A burette reads its volume from a magnetic strip on the piston rod, so one frame must keep rod, shafts and sensor board in line while the housing flexes. In millimetres from the rod's axis and the 39.7 wide sleeve top it stands on, it carries a 5 cross shaft 7.5 up and a 6 layshaft 23.7 up, both 7 behind, with 4 journals at the right; between them run a central rack pinion 14.3 long and 13.3 across, and gears 6.6 wide from 10.15 rightward, 11.4 across on the cross shaft and 23.4 on the layshaft. It guides a 12 wide rod (14.4 at its lugs) whose front is 5 forward, and meets sleeve screws 12.8 fore and aft, housing bosses 23 sideways, 17.5 up and 7.5 forward, and the board 24.5 sideways, 32.5 up and 6.6 forward, all with 2.9 tapping screws. A blocked piston puts 366 N on the rack; expect titrant vapour, 15 to 40 C and 10,000 a year.

Sensor, rod and shafts share one stiff piece, so bending of the housing isn't read as volume. PPS with 40 % glass is stiff, creeps little and resists the vapour. It is injection moulded.

Four cheeks, 2.5 mm thick at the root, support both shafts on each side of every gear. The rack's 366 N, which the slant of the teeth makes 366/cos 20° = 389 N, is shared by the two inner cheeks, which have thinned to 2.2 mm at the bearings: 195/(6 × 2.2) = 15 MPa, to which the gears' own push adds on the right. Half of that push falls on the right inner cheek, which then carries up to 219 N upward and 165 N backward, together 274 N: 274/(6 × 2.2) = 21 MPa. The holes are drilled and reamed in line after moulding, 0.05 mm over size. The outer right-hand cheek has 4.05 mm holes and the others the full size, so shafts slide in from the left.

The teeth also push the rod forward with 366 × tan 20° = 133 N. A 2.4 mm front plate takes that, 0.1 mm from the rod, and side guides leave 0.15 mm. The plate spreads into two ears for the housing, and two tabs above them hold the board.

CAD program (CadQuery, mm):

```python
"""Gear frame. Its two tabs carry the board at the sensor's height, so that the housing's give is not read as volume.

Heights count from the housing's lower edge, so the sleeve's top lies at z = 98.5 (FRAME_H). The rod's axis is x = y = 0; +x is right, +y is back.
"""

from math import radians, tan
import cadquery as cq

DRAFT = 0.7
SLOPE = tan(radians(DRAFT))
ROD_W = 12
ROD_FRONT = -5
CATCH_X, CATCH_FRONT = 7.2, -2.7  # the rod's upper lugs
FRAME_H = 98.5
BASE_T = 2.5
FRAME_TOP = 126.5
BASE_SCREWS, EAR_SCREWS, EAR_Y = [(0, -12.8), (0, 12.8)], [(-23, 116), (23, 116)], -7.5
GUIDE_FACE, TAB_X, TAB_TOP = ROD_FRONT - 0.1, (21, 28), 134.5
CLEAR = 3.2
SEAM = 7
AXLE_H = 106
SHAFT_D = 5
LAY_D = 6
JOURNAL_D = 4
PLAY = 0.05
MODULE = 0.6
PINION_Z = 17
WHEEL_Z = 37
LAY_H = AXLE_H + MODULE * (PINION_Z + WHEEL_Z) / 2
BEARINGS = [(AXLE_H, SHAFT_D + PLAY), (LAY_H, LAY_D + PLAY)]
GEAR_X = 10.15
GEAR_W = 6.6
CHEEKS = (8.65, 18.25)
CHEEK_T = 2.5
CHEEK_TOP = 128.5
BOARD_Y = -6.6
BOARD_SCREWS = [(x * s, h) for x, h in ((24.5, 131), (10.5, 191.6)) for s in (-1, 1)]


def slab(x, y, z):
    """A box between three pairs of limits."""
    low, high = zip(*map(sorted, (x, y, z)))
    return cq.Workplane().box(*(b - a for a, b in zip(low, high)), centered=False).translate(low)


def base_top(y):
    return FRAME_H + BASE_T - abs(y - GUIDE_FACE) * SLOPE


def frame_base():
    """All that lies under the drafted top of the frame's base."""
    points = [(-60, 0), (60, 0), *((y, base_top(y)) for y in (60, GUIDE_FACE, -60))]
    return cq.Workplane("YZ").polyline(points).close().extrude(60, both=True)


def cheek(x):
    """A slab along y that tapers from its root to its tip."""
    bottom = FRAME_H + 1
    height = CHEEK_TOP - bottom
    length = SEAM + 5.5 - GUIDE_FACE
    inset = length * SLOPE
    return (
        cq.Workplane("XZ", origin=(x, GUIDE_FACE, bottom + height / 2))
        .rect(CHEEK_T, height)
        .workplane(offset=-length)
        .rect(CHEEK_T - 2 * inset, height - 2 * inset)
        .loft(ruled=True)
    )


def frame_openings():
    """Cutters for the rod, its upper lugs and the pinion."""
    rod, lugs, high = ROD_W / 2 + 0.15, CATCH_X + 0.15, (FRAME_H - 1, FRAME_H + 3)
    return [
        slab((-rod, rod), (ROD_FRONT - 0.8, 6), high),
        slab((-lugs, lugs), (CATCH_FRONT - 0.3, 1), high),
        slab((GEAR_X - 0.15, GEAR_X + GEAR_W + 0.15), (SEAM - 3.5, SEAM + 3.5), high),
    ]


guide, low, half, ear = GUIDE_FACE, FRAME_H, CHEEKS[1] + CHEEK_T / 2, EAR_SCREWS[0][1] - 4.5

part = (
    cq.Workplane("XY", origin=(0, 0, low))
    .circle(41 / 2)
    .extrude(5)
    .intersect(frame_base())
    .union(slab((-half, half), (EAR_Y, guide), (low, FRAME_TOP)))
    .union(slab((-TAB_X[1], TAB_X[1]), (EAR_Y, guide), (ear, FRAME_TOP)))
)

for s in (-1, 1):
    for x in CHEEKS:
        part = part.union(cheek(s * x))
    part = part.union(slab((s * (ROD_W / 2 + 0.15), s * CHEEKS[0]), (guide, CATCH_FRONT - 0.3), (low, FRAME_TOP)))  # guides the rod
    part = part.union(slab([s * x for x in TAB_X], (BOARD_Y, guide), (FRAME_TOP, TAB_TOP)))

for opening in frame_openings():
    part = part.cut(opening)

part = part.cut(
    cq.Workplane("XY", origin=(0, 0, low - 1)).pushPoints(BASE_SCREWS).circle(CLEAR / 2).extrude(5)
).cut(
    cq.Workplane("XZ", origin=(0, guide, 0))
    .pushPoints(EAR_SCREWS + BOARD_SCREWS[:2])
    .circle(CLEAR / 2)
    .extrude(guide - EAR_Y)
)

for h, d in BEARINGS:
    part = part.cut(
        cq.Workplane("YZ", origin=(-half, SEAM, h)).circle(d / 2).extrude(GEAR_X + half)
    ).cut(
        cq.Workplane("YZ", origin=(GEAR_X, SEAM, h)).circle((JOURNAL_D + PLAY) / 2).extrude(half - GEAR_X)
    )

result = part
```
